- Holds a camera drum that swings 110 degrees each way, while the fork itself rotates without end.
- Datum: the crossing of swing axis z and rotation axis y, y rearward.
- Drum: 89 mm across, 37 wide along z, with a 10 mm journal on each side. Its two lights reach 45.2 mm from z, and come round to the rear at full swing. A stop groove, 4 wide and 3 deep, runs 29.5 mm from z in its lower face.
- A worm wheel sits on z at 27 to 31. Its worm lies along y at x = 13.5, z = 29, with 55 N of thrust. A screwed ring, M12 × 0.5, backs the worm's rear bearing at y = 14. The 13 × 50 gear motor starts at y = 21.5.
- Spindle: a plug 78 across from y = 72 and 80 from y = 81.5, an 84 mm shoulder at y = 89, six radial M3 at y = 85.
- Caps at z = ±37: 30 mm spigots, four M2.5 on 42.
- A wiring board stands in the neck on two M3 pillars, 33 apart along x.
- Leads with plugs up to 6.5 mm reach both caps.
- A box lies 84 mm below the rotation axis.
- 4 m of water; 12 a year.

A turned ball of 90 mm on an 84 mm neck clears the box at every angle and has few edges to catch. I turn it from 6061, mill cheeks and bores while it is solid, and cut the throat last, so the arms cannot spring under the cutter.

The throat is 38 mm wide and reaches 46 behind the swing axis, which leaves 0.5 mm beside the drum and 1.5 behind it, but only 0.9 behind its lights at full swing. Each arm has a 2 mm wide shaft seal next to the drum, then a 10 × 15 × 4 bearing.

Motor, worm and the worm's two bearings share one stepped bore from the rear, so they line up. An M3 set screw at y = 30 holds the motor. Its hole leads from the water into that bore, so the screw goes in with thread lock that seals. A 7 mm way in each arm passes the plugs. An M5 hole in the lower arm takes a stop screw for the drum.

The socket is 0.3 mm deeper than the spindle's plug, so only the outer skirt bears. Its mouth is wider than the seat, which keeps the O-ring off the screw holes.

CAD program (FreeCAD, mm):

```python
"""Fork."""

import math
import FreeCAD as App
import Part
from FreeCAD import Vector

PITCH = {2: 0.4, 2.5: 0.45, 3: 0.5, 4: 0.7, 5: 0.8, 6: 1, 8: 1.25}
CLEAR = {2.5: 2.9, 3: 3.4, 4: 4.5, 5: 5.5, 6: 6.6, 8: 9}
LEAD_IN = 0.4
PRESS = 0.01
RAMP_L = 2.8
FINE_MODULE = 0.5
BALL_D = 90
FORK_D = 84
FORK_BACK = 72
FORK_SKIRT = 17
FORK_SEAT = 78
FORK_GAP, FORK_THROAT, CHEEK_Z, BOSS_D, BOSS_Z, STEP_R = 19, 46, 28, 50, 37, 4.5
FORK_ROOM_D = 62
FORK_ROOM_Y = 57
FORK_SCREW = 13
FORK_SCREWS = 6
FORK_MOUTH = 80
FORK_MOUTH_L = 7.5
FORK_BOARD_PCD = 33
FORK_RELIEF = 0.3  # the socket is deeper than the spindle's plug, so that only the skirt bears
TRUNNION_BEARING, TRUNNION_SEAL, TRUNNION_ROOM, SEAL_Z, CHEEK_ROOM_D = (10, 15, 4), (10, 13, 2), 10.5, 19.8, 30  # 6700
TRUNNION_SEAT = TRUNNION_BEARING[1] - PRESS
CHEEK_ROOM_Z = SEAL_Z + TRUNNION_SEAL[2] + TRUNNION_BEARING[2]
CAP_PCD = 42
WHEEL_TEETH, WHEEL_W, WHEEL_Z, WORM_PD, WORM_L, WORM_HUB = 40, 4, 27, 7, 12, 4
WORM_X, WORM_Z = (FINE_MODULE * WHEEL_TEETH + WORM_PD) / 2, WHEEL_Z + WHEEL_W / 2
SWING_MOTOR_D = 13
SWING_MOTOR_Y = 21.5
WORM_ROOM = 9
MOTOR_SET_SCREW_Y = 30
NOSE_BEARING, WORM_BEARING, WORM_BEARING_Y = (3, 8, 4), (5, 11, 5), 9  # 693 and 685: each takes the worm's thrust one way
WORM_COLLAR = 6.5
NOSE_BEARING_Y = -WORM_L / 2 - WORM_HUB - NOSE_BEARING[2]
WORM_RING_Y = WORM_BEARING_Y + WORM_BEARING[2]
WORM_RING = 12
WORM_RING_PITCH = 0.5
WIRE_WAY_D = 7
WIRE_WAY_X = -11
WIRE_WAY_Z = 30
STOP_R = 29.5
STOP_D = 5
Y, Z = Vector(0, 1, 0), Vector(0, 0, 1)


def polar(d, count, start=0):
    return [(d / 2 * math.cos(a), d / 2 * math.sin(a)) for a in (math.radians(start + 360 * k / count) for k in range(count))]


def bore(d, depth, place, axis):
    """A bore from place, down against axis."""
    return [Part.makeCylinder(d / 2, depth, place, -axis)]


def seat_bore(d, depth, place, axis):
    """A bore with a lead-in."""
    return bore(d, depth, place, axis) + [Part.makeCone(d / 2 + LEAD_IN, d / 2, LEAD_IN, place, -axis)]


def tapped(d, depth, place, axis, pitch=None):
    """A blind thread, drilled two pitches deeper."""
    pitch = pitch or PITCH[d]
    return bore(d, depth, place, axis) + bore(d - pitch, depth + 2 * pitch, place, axis)


def fork_section():
    r, neck, floor, end = BALL_D / 2, FORK_D / 2, FORK_BACK - FORK_RELIEF, FORK_BACK + FORK_SKIRT
    waist = (neck, math.sqrt(r**2 - neck**2))
    ball = Part.Arc(Vector(0, -r, 0), Vector(r, 0, 0), Vector(*waist, 0)).toShape()
    points = [waist, (neck, end), (FORK_MOUTH / 2 + LEAD_IN, end), (FORK_MOUTH / 2, end - LEAD_IN), (FORK_MOUTH / 2, end - FORK_MOUTH_L),
              (FORK_SEAT / 2, end - FORK_MOUTH_L - RAMP_L), (FORK_SEAT / 2, floor), (FORK_ROOM_D / 2, floor), (FORK_ROOM_D / 2, FORK_ROOM_Y), (0, FORK_ROOM_Y), (0, -r)]
    outline = Part.makePolygon([Vector(x, y, 0) for x, y in points])
    return Part.Face(Part.Wire([ball] + outline.Edges))


def fork_crest():
    """What stands above the cheeks: boss, arm and neck."""
    b, w, t = BOSS_D / 2, BALL_D / 2, FORK_THROAT
    k = STEP_R * (1 - math.sqrt(0.5))
    neck = Part.makePolygon([Vector(b + STEP_R, t, 0), Vector(w, t, 0), Vector(w, t + w, 0),
                             Vector(-w, t + w, 0), Vector(-w, t, 0), Vector(-b - STEP_R, t, 0)])
    edges = neck.Edges + [
        Part.Arc(Vector(-b - STEP_R, t, 0), Vector(-b - k, t - k, 0), Vector(-b, t - STEP_R, 0)).toShape(),
        Part.LineSegment(Vector(-b, t - STEP_R, 0), Vector(-b, 0, 0)).toShape(),
        Part.Arc(Vector(-b, 0, 0), Vector(0, -b, 0), Vector(b, 0, 0)).toShape(),
        Part.LineSegment(Vector(b, 0, 0), Vector(b, t - STEP_R, 0)).toShape(),
        Part.Arc(Vector(b, t - STEP_R, 0), Vector(b + k, t - k, 0), Vector(b + STEP_R, t, 0)).toShape(),
    ]
    return Part.Face(Part.Wire(edges))


# the screw holes start 1 mm outside the neck
FORK_SCREW_PLACES = [(Vector(x, FORK_BACK + FORK_SCREW, z), Vector(x, 0, z)) for x, z in polar(FORK_D + 2, FORK_SCREWS)]


def make_fork():
    fork = fork_section().revolve(Vector(0, 0, 0), Y, 360)
    cuts = [Part.makeBox(2 * BALL_D, 2 * BALL_D, 2 * FORK_GAP, Vector(-BALL_D, FORK_THROAT - 2 * BALL_D, -FORK_GAP))]

    around = Part.makeBox(2 * BALL_D, 2 * BALL_D, BALL_D / 2, Vector(-BALL_D, -BALL_D, 0))
    around = around.cut(fork_crest().extrude(Z * (BALL_D / 2))).translated(Z * CHEEK_Z)
    for s in (1, -1):
        out = Z * s
        cuts.append(around if s == 1 else around.rotated(Vector(0, 0, 0), Y, 180))
        cuts.append(Part.makeCylinder(BOSS_D / 2 + 0.5, BALL_D / 2, out * BOSS_Z, out))
        cuts += seat_bore(CHEEK_ROOM_D, BOSS_Z - CHEEK_ROOM_Z, out * BOSS_Z, out)
        cuts += bore(TRUNNION_ROOM, BOSS_Z, out * BOSS_Z, out)
        for x, y in polar(CAP_PCD, 4):
            cuts += tapped(2.5, 6.5, Vector(x, y, s * BOSS_Z), out)
        cuts += seat_bore(TRUNNION_SEAT, TRUNNION_BEARING[2], out * CHEEK_ROOM_Z, out)
        cuts += bore(TRUNNION_SEAL[1], TRUNNION_SEAL[2], out * (SEAL_Z + TRUNNION_SEAL[2]), out)
        cuts += bore(WIRE_WAY_D, FORK_BACK, Vector(WIRE_WAY_X, FORK_BACK, s * WIRE_WAY_Z), Y)

    worm = Vector(WORM_X, FORK_BACK, WORM_Z)
    cuts += bore(SWING_MOTOR_D, FORK_BACK - SWING_MOTOR_Y, worm, Y)
    cuts += tapped(WORM_RING, FORK_BACK - WORM_RING_Y - 2 * WORM_RING_PITCH, worm, Y, WORM_RING_PITCH)
    cuts += bore(WORM_BEARING[1], FORK_BACK - WORM_BEARING_Y + 0.5, worm, Y)
    cuts += bore(WORM_ROOM, FORK_BACK - NOSE_BEARING_Y - NOSE_BEARING[2], worm, Y)
    cuts += bore(NOSE_BEARING[1], FORK_BACK - NOSE_BEARING_Y, worm, Y)
    cuts += bore(WORM_COLLAR, FORK_BACK - NOSE_BEARING_Y + 0.5, worm, Y)  # clears the inner ring

    for x, _ in polar(FORK_BOARD_PCD, 2):
        cuts += tapped(3, 7, Vector(x, FORK_ROOM_Y, 0), Y)
    cuts += bore(3, BALL_D / 2 - WORM_Z, Vector(WORM_X, MOTOR_SET_SCREW_Y, BALL_D / 2), Z)
    cuts += bore(STOP_D, BALL_D / 2, Vector(0, STOP_R, -BALL_D / 2), -Z)
    for place, axis in FORK_SCREW_PLACES:
        cuts += bore(CLEAR[3], FORK_D - FORK_SEAT + 1, place, axis)

    for tool in cuts:
        fork = fork.cut(tool)
    return fork.removeSplitter()


result = make_fork()
Part.show(result)
```
